An exoskeleton's ankle is centred by two coil springs, one before and one behind its axis. Each stands on an adjustable support in the foot bracket. The front support is also the end stop in stance.
- Bracket: a pocket 12.2 mm wide and 11 mm deep from the ankle axis's height, 22 mm from that axis. Toward the axis a slot opens the pocket's wall, 6 mm wide over its whole depth. Below it an M8 thread runs on to 46 mm depth. The support is set from below and locked by a set screw 8 mm long behind it.
- Spring: 12.5 mm outside, 7.7 or 8.1 mm inside. It tilts against the bracket from 30° one way to 20° the other.
- Stop: the flat end of a 6 mm hardened pin inside the front spring. At 20° it presses with 2,730 N, at every step. The support must meet it 6 mm from a centre that stands 0.5 mm above the axis.
- One design for front and rear; 240 a year.

The spring and the pin both tilt on this support, so its head is a ball: at any angle the spring centres itself and the pin meets the same radius. It is 12 mm across and runs down into the pocket as a plain stem of the same width, which ends 8.5 mm below the ball's centre. That leaves 3 mm under the stem for setting.

The stem stands on an M8 × 20 set screw, which is turned from below with a 4 mm key. The 8 mm set screw still fits behind it: it ends 36 mm below the ankle axis, and the bracket's thread runs on to 46 mm.

At 20° the pin's force has a side part of 2,730 × sin 20° = 934 N. If ball and thread were one piece, it would act 11.5 mm above the bracket's thread and bend the 6.47 mm thread root to about 400 MPa. The push along the shank would take 78 MPa off the pulled side, which leaves 0 to about 325 MPa at every step, or ±160 MPa, and a steel thread of this size lasts at about ±55 MPa.

So the stem is separate from the thread and slides in the pocket, and the set screw under it only pushes. The pocket's wall takes the 934 N on both sides of its gap, at about 20 MPa on average, and no thread is bent. But the push comes 0.5 mm above the pocket's rim, so the stem tips and presses the wall's upper 5 mm with about 1,300 N, at up to 90 MPa.

The pin's flat end meets the ball at one spot and presses a flat there, up to about 1 mm wide and 0.02 mm deep. Softer steel would give way further. This is why I choose 42CrMo4, turned from bar and hardened, with the stem ground to 12 mm g6.

The bracket must suit this, for toward the wearer only 2 mm of wall is left beside the pocket. Half the push, 650 N × 7 mm, would load that wall, 8 mm high and counted alone, to about 890 MPa, and its 6061-T6 yields at 276 MPa. I therefore ask the bracket's designer for three changes, and this support must not be used without them:
- Both pockets are reamed to 12 mm H7 instead of 12.2 mm.
- Beside both pockets the face toward the wearer gets 4 mm more, from the rim down to the foot plate's tab.
- The bracket is made of 7075-T6.

Then 650 N × 9 mm loads 6 mm of wall to about 135 MPa, or ±70 MPa at every step, and this alloy lasts at about ±140 MPa. The support and the bracket still need a fatigue test together: if either breaks, the wearer loses the stop in stance.

The part in FreeCAD (millimetres):

```python
"""Spring support. The origin is the ball's centre, 0.5 mm above the ankle axis, and Z points up."""

import FreeCAD as App
import Part
from FreeCAD import Vector

BALL_D = 12  # the stem's too, which is ground to g6 and slides in the bracket's pocket
STEM_LONG = 8.5  # from the ball's centre to the set screw that it stands on
LEAD_IN = 0.4

r = BALL_D / 2
ball = Part.makeSphere(r, Vector(0, 0, 0), Vector(0, 0, 1), 0, 90, 360)  # the ball's upper half; the stem takes the place of the lower
lead_in = Part.makeCone(r - LEAD_IN, r, LEAD_IN, Vector(0, 0, -STEM_LONG))
stem = Part.makeCylinder(r, STEM_LONG - LEAD_IN, Vector(0, 0, LEAD_IN - STEM_LONG))

result = ball.multiFuse([stem, lead_in]).removeSplitter()
Part.show(result)
```
